When a server is shut in its rack, a screw in its ear can tie it to the rail. This piece on the rail's front flange receives that screw, through the middle hole of the rack post.

- Seat: a 4.2 mm hole in a 1.21 mm steel flange.
- Passes a 9.5 mm square or 7.1 mm round hole with play all round; other pins locate the rail.
- The post's front face stands up to 8.5 mm from the flange; there is 14 mm of free room.
- Screw: M5, entering from the front, with at least 5 mm of thread engaged.
- Pull on the screw: 250 N.
- Dry indoor air, 100,000 a year.

The round hole limits the outside. A 6.4 mm barrel leaves 0.35 mm a side, and at 9.5 mm long it stands clear of the thickest post.

An M5 thread in that barrel leaves a wall of only 0.7 mm. That is a ring of 12.5 mm², so 250 N gives 20 MPa. The thread runs 6.5 mm deep. A slot in the end, 1.6 mm wide and 1.3 mm deep, leaves 5.2 mm of full thread.

The drilled core is 4.2 mm, as wide as the shank, so it must not run into it. The drill's point stops 0.24 mm short of the flange's face and the shank stays solid.

The blank is cold headed from C10C, then drilled, tapped and zinc plated. The shank is staked behind the flange with a 5.4 mm collar; its tail is 7.6 mm long.

CAD program (CadQuery, mm):

```python
"""Centre boss."""

import cadquery as cq

T = 1.21
PIN_L = 9.5
PIN_TIP = 6.4
SHANK = 4.2
COLLAR = 5.4
COLLAR_L = 1.5
BOSS_TAIL = 7.6
SCREW, SCREW_CORE, SCREW_L, SCREW_DRILL, SLOT_W, SLOT_L = 5, 4.2, 6.5, 8, 1.6, 1.3  # M5 screw of the chassis' ear


def staked_tail(length):
    """A pin's end behind the flange, with the collar that holds it."""
    shank = cq.Workplane("XY").circle(SHANK / 2).extrude(-length).faces("<Z").edges().fillet(0.4)
    collar = (
        cq.Workplane("XY", origin=(0, 0, -T))
        .circle(COLLAR / 2)
        .extrude(-COLLAR_L)
        .faces("<Z")
        .edges()
        .fillet(0.4)
    )
    return shank.union(collar)


def barrel():
    return (
        cq.Workplane("XY")
        .circle(PIN_TIP / 2)
        .extrude(PIN_L)
        .faces("<Z")
        .edges()
        .fillet(0.2)
        .faces(">Z")
        .edges()
        .fillet(0.4)
    )


thread, floor = PIN_L - SCREW_L, PIN_L - SCREW_DRILL
bore = (
    cq.Workplane("XZ")
    .polyline([
        (0, PIN_L),
        (SCREW / 2, PIN_L),
        (SCREW / 2, thread),
        (SCREW_CORE / 2, thread),
        (SCREW_CORE / 2, floor),
        (0, floor - 0.3 * SCREW_CORE),
    ])
    .close()
    .revolve(360, (0, 0, 0), (0, 1, 0))
)
slot = cq.Workplane("XY", origin=(0, 0, PIN_L)).box(2 * PIN_TIP, SLOT_W, 2 * SLOT_L)
boss = staked_tail(BOSS_TAIL).union(barrel()).cut(bore).cut(slot)

result = boss
```
